This is the sliding member of a telescopic arm that taps mine roofs. It carries the tool's fork and moves 258 mm.

Measure from its rear end. The first 16 mm sit in a 20.03 bore in a carriage, where two opposed M5 set screws meet it from above and below, 8 mm from the end. The last 24 mm, from 338 to 362, sit in the fork's clamped socket, which has a level M4 cross bolt at 351. Between the two it slides in a pair of PTFE-lined bushes with a 20.07 bore. An 8 mm lead screw lies on the same axis and must pass inside.

Run right out, the tool's pivot is 417 mm beyond the mouth of the bushes and 40 mm below this member's axis, and the arm can press there with 70 N in any direction square to the axis. The slide motor pushes with up to 200 N along the axis. Grit and damp are normal, and every gram out here loads the shoulder. Two a year.

The bushes fix the outside at 20 mm, and the lead screw asks for a hollow section. I choose precision-drawn 6061-T6 tube with a 16 mm bore. It needs no grinding if its outside measures 19.95 to 20.00 mm. Common drawn tube can stray by more, and over 20.03 it will not enter the carriage, so the length is measured before it is cut. Then it is cut to 362, faced, chamfered and drilled. How its bare skin wears in lined bushes and grit is to be tested.

The wall is 2 mm. At the mouth of the bushes 70 N × 417 mm = 29 N m, and the slide's thrust, met 40 mm below the axis, adds 200 N × 40 mm = 8 N m, in the same plane when the arm presses upward. The section modulus is 464 mm³, so 37 N m bend the tube with 80 MPa. With 2 MPa from the thrust itself that makes 82 MPa, about 30% of yield. The tube weighs 110 g, where steel would weigh 320. The bore leaves 4 mm all round the lead screw.

Clamping alone might let the tube creep or turn. One set screw therefore enters a 5.2 mm hole in the upper wall, and the opposite one clamps. Nothing stops the first one at the wall, and tightened home it would jam the lead screw. So its tip is set 1 mm inside the bore, 3 mm clear of the lead screw, and thread-locker holds it there. At 200 N the hole's edge bears 200 / (5 × 2) = 20 MPa. A level 70 N at the pivot also turns the tube with 70 N × 40 mm = 2.8 N m, which is 311 N at the wall; both together make 370 N and 37 MPa, which the alloy bears easily. A 4.5 mm cross hole at 351 takes the fork's bolt.

CAD program (build123d, mm):

```python
"""Ram. Its rear end lies at z = 0 and z runs forward along the arm; y points up, and x is level."""

import math
from build123d import *

CLEAR = {2.5: 2.9, 3: 3.4, 4: 4.5, 5: 5.5, 6: 6.6, 8: 9}  # ISO 273 clearance holes
BOARD_T = 1.6
DECK_TOP = 348
TURRET_AT = (-660, 105)
BASE_H = 108
TURRET_Z = DECK_TOP + BASE_H + 2
TURRET = Pos(*TURRET_AT, TURRET_Z)  # the turret plate's underside
SHOULDER_X = -40
SHOULDER_Z = 72
BOOM_ANGLE = 21
BOOM = TURRET * Pos(SHOULDER_X, 0, SHOULDER_Z) * Rot(0, -BOOM_ANGLE, 0)
ROOT_X = 75
BLOCK_T = 12
BUFFER_L = 11
CARRIAGE_X = ROOT_X + BLOCK_T + BUFFER_L
RAM_D = 20
RAM_X = (112, 474)
RAM_GRUB = 22
SWIVEL = (604, 2)
FORK_BOLT = 463
TOOL_ANGLE = 7
TOOL = BOOM * Pos(SWIVEL[0], 0, SWIVEL[1]) * Rot(0, BOOM_ANGLE - TOOL_ANGLE, 0)
TOOL_L = 107
TOOL_W = 100
TOOL_FLOOR = -87
SOUNDER_AT = (-28, 0, -76)
MICROPHONE = (5, -28)
GAP_RANGER = Plane((15, 30, -61), (1, 0, 0), (0, 0, -1))


def rounds(d, spots, z0, z1, mode=Mode.ADD):
    with Locations(*[(x, y, (z0 + z1) / 2) for x, y in spots]):
        Cylinder(d / 2, abs(z1 - z0), mode=mode)


def holes(d, spots, z0, z1):
    rounds(d, spots, z0, z1, Mode.SUBTRACT)


def drill(d, spots, along, depth, mode=Mode.SUBTRACT):
    """Holes that start at the spots and run along any direction."""
    with Locations(*[Plane(spot, z_dir=along).location for spot in spots]):
        Cylinder(d / 2, depth, align=(Align.CENTER, Align.CENTER, Align.MIN), mode=mode)


def outline(points, plane=Plane.XY, radius=0):
    with BuildSketch(plane) as shape:
        with BuildLine():
            Polyline(*points, close=True)
        make_face()
        if radius:
            fillet(shape.vertices(), radius)
    return shape.sketch


def turned(outside, inside=None, edge=0.5):
    """Half a section for revolve. Each side reads: start z, then (diameter, up to z) for each step. Outer corners are chamfered as lead-ins."""
    def corners(steps):
        starts = [steps[0], *(z for _, z in steps[1:])]
        return [Vector(d / 2, z) for (d, end), start in zip(steps[1:], starts) for z in (start, end)]

    ring, points = corners(outside) + corners(inside or (outside[0], (0, outside[-1][1])))[::-1], []
    for a, b, c in zip(ring[-1:] + ring, ring, ring[1:] + ring[:1]):
        broken = b.X > 0 and (b - a).cross(c - b).Z > 0 and min((b - a).length, (c - b).length) > 2.4 * edge > 0
        points += [b + (a - b).normalized() * edge, b + (c - b).normalized() * edge] if broken else [b]
    return outline(points, Plane.XZ)


AXIS = [(0, 0)]
AFT = (-1, 0, 0)
RIGHT = (0, -1, 0)
HERE = Location()


def spot(place, *point):
    return [round(c, 3) for c in (place * Pos(*point or (0, 0, 0))).position]


CABLES = []
RED, DARK, GREY, PALE, WHITE, GREEN, TEAL, YELLOW, BLUE = (f"{colour} plastic" for colour in ("#c0282c", "#1c1c1e", "#8c8a80", "#b9c4dc", "#e6e6e0", "#2f9a58", "#2a8f9a", "#d9b81e", "#2a62b8"))


def cable(d, finish, *route, bend=3.5):
    """A cable along corners, which it rounds with a radius of bend diameters. A word names the body that carries the next corners, a place gives their coordinates."""
    body, place, corners = "hull", HERE, []
    for item in route:
        if isinstance(item, str):
            body = item
        elif isinstance(item, Location):
            place = item
        else:
            corners.append((body, Vector(spot(place, *item))))
    runs = [b - a for (_, a), (_, b) in zip(corners, corners[1:])]
    wanted = [0, *(bend * d * math.tan(math.radians(a.get_angle(b)) / 2) for a, b in zip(runs, runs[1:])), 0]
    through = []
    for k, run in enumerate(runs):
        share, way = min(1, run.length / (wanted[k] + wanted[k + 1] or 1)), run.normalized()
        ends = [(corners[k][0], corners[k][1] + way * wanted[k] * share), (corners[k + 1][0], corners[k + 1][1] - way * wanted[k + 1] * share)]
        through += [[on, [round(c, 1) for c in point], [round(c, 3) for c in way]] for on, point in ends[:1 if (ends[1][1] - ends[0][1]).length < 2 else 2]]
    through[-1][1] = [round(c, 1) for c in corners[-1][1]]
    CABLES.append({"d": d, "finish": finish, "through": through})


for start, *corners in (((-14, 8), (-14, 8, -52), (-10, 17, -52), (14, 17, -52), (21, 8.7, -52)), ((-14, -22), (-14, -22, -64), (*MICROPHONE, -64), (*MICROPHONE, TOOL_FLOOR + 7)), ((-14, -8), (-13, -8, -35.2)),
                        ((-24, -30), (-24, -30, -36), (3, -34, -36), (3, -TOOL_W / 2, -36)), ((-24, 30), (-24, 30, -46), (34, 26, -36), (45, 12, -36), (TOOL_L / 2, 12, -36)),
                        ((-33, -30), (-33, -30, -48), (-18, 26, -48), tuple(GAP_RANGER.origin + (0, 0, 13)), tuple(GAP_RANGER.origin))):  # solenoid, microphone, servo, range sensors
    cable(2, RED, "tool", TOOL, (*start, SOUNDER_AT[2] + BOARD_T), *corners)
for start, *corners in (((-14, 10.5), (-14, 10.5, -48), (-10, 17, -48), (14, 17, -48), (21, 8.7, -48)), ((-14, -10.5), (-13, -10.5, -35.2))):  # returns of solenoid and servo
    cable(2, DARK, "tool", TOOL, (*start, SOUNDER_AT[2] + BOARD_T), *corners)

long = RAM_X[1] - RAM_X[0]
with BuildPart() as ram:
    revolve(turned((0, (RAM_D, long))), Axis.Z)
    holes(RAM_D - 4, AXIS, 0, long)
    drill(CLEAR[4], [(RAM_D / 2, 0, FORK_BOLT - RAM_X[0])], AFT, RAM_D)
    drill(5.2, [(0, RAM_D / 2, CARRIAGE_X + RAM_GRUB - RAM_X[0])], RIGHT, 4)  # one set screw enters here, the other clamps

result = ram.part
```
